- Seals and supports a crawler's cable where it enters its underwater plug.
- Datum: the tail's front face, on the cable's axis; rearward is positive.
- Plug: male thread M16 × 1, entering 8 mm. Ahead of the tail sits the plug's coupling nut, with an 18.2 mm hole at its rear; when tight it ends 2 mm short of the datum.
- Cable: 6.5 mm over the jacket, with aramid fibres, in a thin sleeve of 7.2 mm.
- A coil spring, 10 mm outside diameter, guards the cable against sharp bends and starts from the tail.
- The inside is filled with liquid resin after wiring, with the cable lying level.
- A shackle lies 20 mm below the axis.
- A separate wire takes the 300 N towing pull; if it slips, the tail must still hold the cable.
- Sewage, 5 m deep. 200 a year.

Water must not creep along the jacket, the cores or the plug's thread, so the tail is a cup for resin. It is turned from stainless 303 and passivated, 30 mm long and 24 mm across.

The M16 thread is 10 mm deep and the room behind it is 15 mm across, ending at 17 mm. Two 3 mm holes lead into it, one at the very top and one 30° to its side. Resin goes in by the side hole until it stands in the top one. Holes 30° to either side of the top would leave air in the room: they would reach only 7.1 mm above the axis, and the room's crown lies at 7.5 mm. The outer lip of the side hole lies 9.6 mm above the axis, so the room fills before resin runs over, and resin standing in the top hole shows that the air is out.

The exit narrows to 7.2 mm. The set resin, with the aramid in it, bears on that shoulder: 300 N over 136 mm² is 2.2 MPa.

A 10.1 mm seat, 8 mm deep, holds the spring. Outside, the tail tapers to 14 mm, leaving nearly 2 mm of wall there. The front face is wider than the nut's hole, so the nut, unscrewed by 2 mm, pushes on it and draws the plug out.

CAD program (CadQuery, mm):

```python
"""Plug tail. Its room is poured full of resin, which seals the jacket, the cores and the plug's thread, and anchors the aramid fibres.
z points rearward along the cable's axis and y up; the front face lies at z = 21."""

import cadquery as cq

FINE = 1  # pitch of all fine threads
TAIL_M, TAIL_D, TAIL_START, TAIL_CONE, TAIL_END, TAIL_TIP, TAIL_TAP, TAIL_ROOM, TAIL_HOLE = 16, 24, 21, 38, 51, 14, 10, 17, 7.2  # TAIL_START, TAIL_CONE and TAIL_END are places along z
POUR_D, POUR_AT, POUR_ANGLES = 3, 35, (60, 90)  # resin goes in by the side hole until it stands in the top one
GUARD_D = 10
GUARD_SEAT = 8

TAIL_OUTSIDE = [(TAIL_D / 2, TAIL_START), (TAIL_D / 2, TAIL_CONE), (TAIL_TIP / 2, TAIL_END)]

tail = (
    cq.Workplane("XZ")
    .polyline([(0, TAIL_START), *TAIL_OUTSIDE, (0, TAIL_END)])
    .close()
    .revolve(360, (0, 0, 0), (0, 1, 0))
    .faces("<Z").edges().chamfer(0.8)
    .faces(">Z").workplane().cboreHole(TAIL_HOLE, GUARD_D + 0.1, GUARD_SEAT)
    .faces("<Z").workplane().hole(TAIL_M, TAIL_TAP)
    .faces("<Z").workplane().hole(TAIL_M - FINE, TAIL_ROOM)
)

pour_hole = cq.Workplane("YZ", origin=(0, 0, POUR_AT)).circle(POUR_D / 2).extrude(TAIL_D / 2)
for angle in POUR_ANGLES:
    tail = tail.cut(pour_hole.rotate((0, 0, 0), (0, 0, 1), angle))

result = tail
```
